This shaft tilts the hand of a robot arm. Datum is the face where the hand's box bolts on; distances run from there into the arm.

The box has a 20 mm centring hole and six holes for M6 screws on a 50 mm circle. A fixed housing begins at 8, with an opening 35 mm across. Then follow, with 20 mm bores but for the spacer's 20.5: a bearing from 10 to 22, a gear hub from 22 to 53 with a keyway for a 6 × 6 key, a loose spacer to 82, and a second bearing to 94. The gear and all that follows slide on from the far end. A magnetic sensor reads the angle there; its face is at 98.5, and it needs a 12 mm cup with a magnet, 5 deep, in the shaft's end.

A clutch limits torque to 88 N m. The hand and its load, 118 N, hang 70 mm outside the datum. 20 a year.

Torque sets the size: 88 N m on 20 mm gives 56 MPa of shear, and the hanging hand adds about 13 MPa of bending at the first bearing. C45 takes that with reserve for the keyway. Flange and shaft are turned from one piece, with both bearing seats in one chucking so that they run true.

The flange is 68 mm across and 6 thick, which leaves 2 mm to the housing. It has six M6 threads, and a 19.8 mm spigot centres the box. A 26 mm collar, 4 long, passes through the housing's opening and stops the first bearing.

That bearing sits tight, on 20.01 mm. From there on the shaft is 19.96, so gear, spacer and second bearing slide on, and a circlip at 94 holds the stack. The keyway is 25 mm long, under the gear. The end has a 12 mm pocket, 5 deep, and stops at 97, 1.5 mm short of the sensor.

The part in build123d (millimetres):

```python
"""Pitch shaft. Its axis is z, which runs into the arm; the datum face lies at z = -51."""

import math
from build123d import *

PLAY = 0.04  # running and slip fits, off the shaft
SEAT_FIT = 0.01
LEAD_IN = 0.5
BEARING_6004 = (20, 42, 12)
KEY_6 = (6, 3.5, 2.8)
CIRCLIP = {12: (11.5, 1), 20: (19, 1.2), 25: (23.9, 1.2), 47: (49.5, 1.75)}  # DIN 471 and 472: groove diameter, ring thickness
CIRCLIP_PLAY = 0.1


def polar(radius, angle):
    return radius * math.cos(math.radians(angle)), radius * math.sin(math.radians(angle))


def bolt_circle(diameter, count, start=0):
    return [polar(diameter / 2, start + 360 * k / count) for k in range(count)]


CASE_IN = 30
CASE_T = 6
PITCH_PLATE_T = 4
PITCH_SPIGOT_L = 5
PITCH_NEAR, PITCH_FAR = -CASE_IN - PITCH_PLATE_T, CASE_IN + CASE_T  # outer faces that carry the bearing housings
PITCH_GEAR_Z = PITCH_NEAR + PITCH_SPIGOT_L
PITCH_GEAR_L = 31
PITCH_FLANGE_D, PITCH_FLANGE_T, PITCH_KEY_L = 68, 6, 25
PITCH_BOLTS = bolt_circle(50, 6, 30)
MAGNET_CUP = (12, 5)
WRIST_FACE = -51


def outline(*corners):
    """A polygon through (x, y) or (x, y, radius)."""
    with BuildSketch() as shape:
        with BuildLine():
            Polyline(*[corner[:2] for corner in corners], close=True)
        make_face()
        for x, y, radius in (corner for corner in corners if len(corner) == 3):
            fillet(shape.vertices().sort_by_distance((x, y, 0))[0], radius)
    return shape.sketch


def half_section(*corners):
    """The profile of a round piece along z, through (radius, z) or (radius, z, chamfer)."""
    points = []
    for before, corner, after in zip(corners[-1:] + corners[:-1], corners, corners[1:] + corners[:1]):
        here = Vector(corner[:2])
        points += [here + (Vector(other[:2]) - here).normalized() * corner[2] for other in (before, after)] if len(corner) == 3 else [here]
    return Plane.XZ * outline(*[(point.X, point.Y) for point in points])


def wall_holes(diameter, places, depth):
    """Holes that reach no further than the depth to either side of each place."""
    with Locations(*places):
        Cylinder(diameter / 2, 2 * depth, mode=Mode.SUBTRACT)


def shaft_keyway(diameter, key, length, z):
    with BuildSketch(Plane.YZ.offset(diameter / 2 - key[1])) as slot:
        with Locations((0, z)):
            SlotOverall(length, key[0], rotation=90)
    extrude(slot.sketch, key[0], mode=Mode.SUBTRACT)


def circlip_groove(size, z, way=1):
    """Corners of the groove for a ring whose loaded face lies at z, in the order of the way along z."""
    floor, width = CIRCLIP[size][0] / 2, (CIRCLIP[size][1] + CIRCLIP_PLAY) * way
    return [(size / 2, z), (floor, z), (floor, z + width), (size / 2, z + width)]


PITCH_SHOULDER, PITCH_GROOVE = PITCH_GEAR_Z - BEARING_6004[2], PITCH_FAR - PITCH_SPIGOT_L + BEARING_6004[2]
PITCH_SHAFT_END, PITCH_KEY_Z = PITCH_GROOVE + 3, PITCH_GEAR_Z + PITCH_GEAR_L / 2

r, flange, back = BEARING_6004[0] / 2, PITCH_FLANGE_D / 2, WRIST_FACE + PITCH_FLANGE_T
slip, tight = r - PLAY / 2, r + SEAT_FIT / 2
with BuildPart() as shaft:
    revolve(half_section((0, WRIST_FACE - 4), (r - 0.1, WRIST_FACE - 4, LEAD_IN), (r - 0.1, WRIST_FACE), (flange, WRIST_FACE, LEAD_IN), (flange, back, LEAD_IN), (13, back), (13, PITCH_SHOULDER),
                         (tight, PITCH_SHOULDER), (tight, PITCH_GEAR_Z - 1), (slip, PITCH_GEAR_Z), *[(min(radius, slip), z) for radius, z in circlip_groove(20, PITCH_GROOVE)],
                         (slip, PITCH_SHAFT_END, 0.3), (0, PITCH_SHAFT_END)), Axis.Z)
    shaft_keyway(2 * r, KEY_6, PITCH_KEY_L, PITCH_KEY_Z)
    wall_holes(MAGNET_CUP[0], [(0, 0, PITCH_SHAFT_END)], MAGNET_CUP[1])
    wall_holes(6, [(x, y, WRIST_FACE) for x, y in PITCH_BOLTS], PITCH_FLANGE_T)

result = shaft.part
```
